On the right front corner of a tow tractor, between the bonnet and the steel nose, which is 850 mm wide with corners of 150 mm radius, sits a signal lamp. Design its housing; 120 a year, indoors, 0 to 40 °C.

Measure x rightward from the centreline, y rearward from the nose's foot and z from the floor. It stands on two steel tabs, screwed from below with M6 into glued-in inserts, 8 × 12 mm: at x 250, y 52, z 700 and x 400, y 240, z 765. The bonnet lies above, on a plane through y 45, z 837 that rises 10° rearward. The nose is 2 mm sheet and leans 4° rearward from its foot at z 320. Its edge under the lamp climbs from z 718 in front round the corner to y 181, z 760, and on along the side through y 232, z 792 to y 288, z 861. Inboard of the lamp the nose goes on up as a shoulder, whose edge runs from x 259, z 718 to x 234, y 63, z 785.

The lens stands square to the bonnet's plane. Seen in that plane, it follows a quarter circle of 156 mm radius, centred at x 255 and 170 mm behind the bonnet's front line, and then runs straight rearward for up to 50 mm. Seen along the corner's diagonal, it reaches from 103 mm inboard of that centre to 146 mm outboard at its top edge, 5 mm under the plane, and from 84 mm inboard to 66 mm outboard at its foot, 92 mm under it; between foot and top, its outer edge has a corner 104 mm outboard, 72 mm under the plane. It is 3 mm thick, with a light guide as thick behind it; both are glued in. A circuit board, 150 × 58 mm with screws 136 mm apart, must be replaceable from behind. A trim strip, 4 × 68 mm, hangs from the bonnet's plane down and ends at x 238, flush with the lens.

The housing has to follow the nose's rounded corner below, the bonnet's slope above and the lens's cylinder between. A mould for that shape would need slides and pay back slowly at 120 a year, so it is printed in tough black resin, whose smooth surface can stay visible.

Most of it is a 2.5 mm skin. Metal inserts and glued parts need more, so the skin thickens only there. Each foot is a 16 mm boss with an 8.1 mm hole for its insert. Round the lens stands a frame 9 mm deep, stepped so that the light guide and the lens each find their own ledge, with 0.3 mm of play round the lens for glue.

The back is open. Two ears hold the board by small tapping screws, so it comes out rearward while the lens stays glued. A recess at the inner edge takes the trim strip's end flush. The top stops 0.5 mm under the bonnet's plane.

The part in CadQuery (millimetres):

```python
"""Right lamp housing, drawn in the bonnet's frame.

The origin lies on the centreline in the bonnet's front line (the brief's y 45, z 837). y runs rearward up the 10 degree slope,
z stands square to it, and x runs to the left, so this part lies at negative x.
"""

import math
import cadquery as cq

HALF = 425
SHELL_T, NOSE_R, NOSE_Z, NOSE_LEAN = 2, 150, 320, 4
NOSE = cq.Location((0, 0, NOSE_Z), (1, 0, 0), -NOSE_LEAN)
NOTCH_X, NOTCH_Z = 259, 718  # inner lower corner of a lamp
NOTCH_SIDE = [(181, 760), (232, 792), (288, 861)]  # y, z: the lamp's edge on the side
SHOULDER_X = 234
SHOULDER_Y = 63
SHOULDER_Z = 785
TAB_T = 3
TAB_HOLE = 23
LAMP_TAB_X = 250
LAMP_TAB_Y = 240
HOOD_Y, HOOD_Z, HOOD_SLOPE = 45, 837, 10
BRIEF = cq.Location((0, 0, 0), (1, 0, 0), -HOOD_SLOPE) * cq.Location((0, -HOOD_Y, -HOOD_Z))  # the brief's frame in the bonnet's
LENS_R, LENS_T, LAMP_INNER, LAMP_BACK = 156, 3, 222, 300
PRINT_WALL, LAMP_FEET, LAMP_GAP = 2.5, (700, 765), 0.5
LAMP_CENTRE = (255, 170)  # axis of the lens, in the bonnet's frame
LENS_OUTLINE = [(-103, -5), (-84, -92, 8), (66, -92, 30), (104, -72, 30), (146, -5)]  # seen along the corner's diagonal
LAMP_WALL = 96
LAMP_BOSS = 88
LAMP_BOARD_AT = (0, -47)
LAMP_BOARD_SCREWS = 136
BAND_T, BAND_H, BAND_HALF = 4, 68, 238


def cos(a):
    return math.cos(math.radians(a))


def tan(a):
    return math.tan(math.radians(a))


def outline(corners):
    """A sketch through corners (u, v) or (u, v, radius), which run anticlockwise."""
    points = [c[:2] for c in corners]
    sketch = cq.Sketch().polygon([*points, points[0]])
    for c in corners:
        if len(c) > 2 and c[2]:
            sketch = sketch.reset().vertices(cq.selectors.NearestToPointSelector((c[0], c[1], 0))).fillet(c[2])
    return sketch.reset()


def shifted(corners, by):
    """Corners moved to the left of their direction (inward, if they run anticlockwise)."""
    out, n = [], len(corners)
    for k, c in enumerate(corners):
        here = cq.Vector(*c[:2])
        a = (here - cq.Vector(*corners[k - 1][:2])).normalized()
        b = (cq.Vector(*corners[(k + 1) % n][:2]) - here).normalized()
        p = here + cq.Vector(-a.y - b.y, a.x + b.x) * (by / (1 + a.dot(b)))
        out.append((p.x, p.y, *(r - by * math.copysign(1, a.cross(b).z) for r in c[2:])))
    return out


def notch_height(y):
    """Lower edge of a lamp, which climbs round the corner."""
    start = (NOTCH_Z - NOSE_Z) * tan(NOSE_LEAN)
    return NOTCH_Z + (NOTCH_SIDE[0][1] - NOTCH_Z) * (y - start) / (NOTCH_SIDE[0][0] - start)


def lamp_tabs():
    """Undersides of the two tabs that a lamp stands on; y points away from the shell."""
    low, high = LAMP_FEET
    return [
        cq.Location((LAMP_TAB_X, (low - NOSE_Z) * tan(NOSE_LEAN) + SHELL_T / cos(NOSE_LEAN), low - TAB_T)),
        cq.Location((HALF - SHELL_T, LAMP_TAB_Y, high - TAB_T), (0, 0, 1), 90),
    ]


def lamp_drum(r, inner=LAMP_INNER):
    """Solid behind a lamp's face of that radius."""
    x, y = LAMP_CENTRE
    profile = outline([(inner, y - r), (x + r, y - r, r), (x + r, 330), (inner, 330)])
    return cq.Workplane("XY", origin=(0, 0, -220)).placeSketch(profile).extrude(240)


def lamp_sight(ahead=0):
    """Workplane square to the corner's diagonal."""
    return cq.Workplane(cq.Plane((*LAMP_CENTRE, 0), (1, 1, 0), (1, -1, 0))).workplane(offset=ahead)


def lamp_layer(inset, r0, r1):
    """What the lens's outline covers between two radii of the lamp's face."""
    return (
        lamp_sight()
        .placeSketch(outline(shifted(LENS_OUTLINE, inset)))
        .extrude(200)
        .intersect(lamp_drum(r1))
        .cut(lamp_drum(r0, LAMP_INNER - 9))
    )


def lamp_body(wall=0):
    """Drum, sill and cheeks of a lamp as a solid; with a wall, the room behind them."""
    nose = cq.Workplane(cq.Plane(BRIEF * NOSE))
    side = cq.Workplane(cq.Plane(BRIEF * cq.Plane.named("YZ").location))
    front = cq.Workplane(cq.Plane(BRIEF * cq.Plane.named("XZ").location))
    inside, inner, cheek = SHELL_T + 0.4 - 4 * wall, LAMP_INNER - wall, NOTCH_SIDE[2][0]
    sill = [(-40, notch_height(-40)), NOTCH_SIDE[0], (*NOTCH_SIDE[1], 100), NOTCH_SIDE[2], (cheek, 950), (-40, 950)]
    brow = [
        (NOTCH_X + 7, NOTCH_Z - 20),
        (HALF + 20, NOTCH_Z - 20),
        (HALF + 20, 950),
        (LAMP_INNER - 9, 950),
        (LAMP_INNER - 9, SHOULDER_Z),
        (SHOULDER_X, SHOULDER_Z),
    ]
    notch = (
        side.placeSketch(outline(shifted(sill, -wall)))
        .extrude(HALF + 20)
        .intersect(front.placeSketch(outline(shifted(brow, -wall))).extrude(-400))
    )
    body = (
        nose.placeSketch(outline([(inner, inside), (HALF - inside, inside, NOSE_R - inside), (HALF - inside, 400), (inner, 400)]))
        .extrude(700)
        .cut(notch)
    )
    if wall:
        return body.union(lamp_drum(LENS_R - wall, inner))

    shoulder = [(0, NOTCH_Z + 4), (30, NOTCH_Z + 4), (SHOULDER_Y + 12, SHOULDER_Z), (SHOULDER_Y + 12, SHOULDER_Z + 1), (0, SHOULDER_Z + 1)]
    limits = [(-50, LAMP_FEET[0]), (LAMP_BACK, LAMP_FEET[0]), (LAMP_BACK, 950), (-50, 950)]
    return (
        body.cut(side.placeSketch(outline(shoulder)).extrude(NOTCH_X + 7))  # under the shoulder
        .union(lamp_drum(LENS_R))
        .intersect(side.placeSketch(outline(limits)).extrude(HALF + 5))
        .cut(cq.Workplane("XY", origin=(0, 0, -LAMP_GAP)).box(2000, 2000, 400, centered=(True, True, False)))
    )


def make_left_lamp_housing():
    feet = [cq.Workplane(cq.Plane(BRIEF * tab * cq.Location((0, TAB_HOLE, TAB_T)))) for tab in lamp_tabs()]
    band_y, band_z = LAMP_CENTRE[1] - LENS_R + BAND_T, 1

    # a thin skin, but for the lens's frame, the board's two ears, two feet and the band's seat
    ears = lamp_sight(LAMP_WALL).center(*LAMP_BOARD_AT).rect(2 * LENS_R, 24).extrude(-4).intersect(lamp_drum(LENS_R - 1))
    seat = cq.Workplane("XY", origin=(0, band_y + 3 - 20, band_z - BAND_H - 5)).box(
        2 * BAND_HALF + 7, 20, BAND_H + 5, centered=(True, False, False)
    )
    room = lamp_body(PRINT_WALL).cut(lamp_layer(-3, LENS_R - 9, LENS_R + 1)).cut(ears)
    for foot in feet:
        room = room.cut(foot.circle(8).extrude(70))
    room = room.cut(seat)

    housing = (
        lamp_body()
        .cut(room)
        .cut(lamp_layer(-0.3, LENS_R - LENS_T, LENS_R + 1))
        .cut(lamp_layer(3.5, LENS_R - 2 * LENS_T - 0.3, LENS_R))
        .cut(lamp_sight(LAMP_WALL).placeSketch(outline(shifted(LENS_OUTLINE, 6))).extrude(100))
        .cut(lamp_sight(LAMP_WALL).center(*LAMP_BOARD_AT).box(LAMP_BOARD_SCREWS - 12, 30, 12))
    )

    bosses = lamp_sight(LAMP_BOSS).center(*LAMP_BOARD_AT).rarray(LAMP_BOARD_SCREWS, 1, 2, 1).circle(4.5).extrude(12)
    screws = lamp_sight(LAMP_BOSS + 12).center(*LAMP_BOARD_AT).rarray(LAMP_BOARD_SCREWS, 1, 2, 1).circle(2.3 / 2).extrude(-13)
    band = cq.Workplane("XY", origin=(0, band_y - 20, band_z - BAND_H - 2)).box(
        2 * BAND_HALF + 1, 20, BAND_H + 2, centered=(True, False, False)
    )
    housing = housing.union(bosses).cut(screws).cut(band)
    for foot in feet:
        housing = housing.cut(foot.circle(8.1 / 2).extrude(13.5))
    return housing


result = make_left_lamp_housing().mirror("YZ")
```
